Power and data wires cross a robot joint along its axis. They need a smooth passage that turns with the output, inside a motor shaft that spins at up to 2000 rpm. Heights are from the shoulder in the output hub on which the part stands.

- Output hub: bore 17.97 mm up to 20.5 mm; the part must stay fast in it.
- Motor shaft: bore 19 mm. A rubber ring in it seals on the part at 99.5 mm and keeps the gear's grease in.
- Encoder carrier: slips over 18 mm from 133 mm upward and stops on the part's upper end at 142.6 mm, which sets the magnetic disc's gap. It must hold firmly, yet come off from above for service.
- Ring lugs for M4 screws pass through one at a time.
- 600 a year.

Drawn tube already has the right form, so a length of 20 x 2 mm is sawn off, turned and ground outside to 18 mm, and faced to 142.6 mm. Tube of 18 x 1 mm would leave nothing to grind, and the press fit would be lost. The bore stays 16 mm, for the lugs. The 304 steel resists rust, and it hardly disturbs the encoder's magnetic field.

One ground diameter serves three purposes. It is a press fit of 0.03 mm in the hub, a running face for the rubber ring, and a pilot for the encoder carrier. It clears the spinning shaft by 0.5 mm all round.

The carrier is screwed on, so that it can come off. From 136 mm up, the tube steps down to 17.5 mm with a thread of 0.5 mm pitch, which leaves about 0.45 mm of wall at its root. A 1 mm pitch would leave less than 0.2. A short plain nose above the thread guides the carrier on, and the faced end is its stop.

The model, in CadQuery:

```python
"""Large wire tube. Ground for its seat, the X-ring and the encoder hub, which is screwed down on its upper end.
Here z counts from the joint's output face, so the shoulder on which the tube stands is at z = 12.5."""

import cadquery as cq

PCB_T = 1.6
BEARING_LIP = 1.5
READER_GAP = 1.4
TUBE_STEP = 0.5
TUBE_PILOT = 3
TUBE_NOSE = 1.5

# A joint module. Its axis is z, from the output face toward the lid.
ring_t = 8
roller = (80, 120, 16)  # crossed roller bearing: bore, outside, width
hub_t = 6
gear_l = 37
web_t = 13
stator = (70, 115, 36)  # bore, outside, length
bearing = (25, 37, 7, 6805)  # bore, outside, width, number
wire_tube = (18, 1)  # outside, wall
riser = 16  # from motor cover to board
pillar = 11  # from board to carrier

roller_top = ring_t + roller[2]
hub_z = ring_t + 3
hub_top = roller_top + hub_t
gear_top = hub_top + gear_l
web_top = gear_top + web_t
stator_z = web_top + 1
stator_top = stator_z + stator[2]
ledge = stator_top + 3
rear_z = ledge - 2
rear_top = rear_z + bearing[2]
cover_top = rear_top + BEARING_LIP
board_z = cover_top + riser
board_top = board_z + PCB_T
disc_z = board_top + READER_GAP
tube_z = hub_z + 1.5
neck_d = wire_tube[0] - TUBE_STEP
neck_z = disc_z + TUBE_PILOT
carrier_z = board_top + pillar

r, bore, neck, nose = wire_tube[0] / 2, wire_tube[0] / 2 - wire_tube[1], neck_d / 2, carrier_z - TUBE_NOSE
tube = (
    cq.Workplane("XZ")
    .polyline([
        (bore, tube_z), (r - 0.3, tube_z), (r, tube_z + 0.3), (r, neck_z - 0.5), (neck, neck_z),
        (neck, nose - 0.3), (neck - 0.3, nose), (neck - 0.3, carrier_z), (bore, carrier_z),
    ])
    .close()
    .revolve(360, (0, 0, 0), (0, 1, 0))
)

result = tube
```
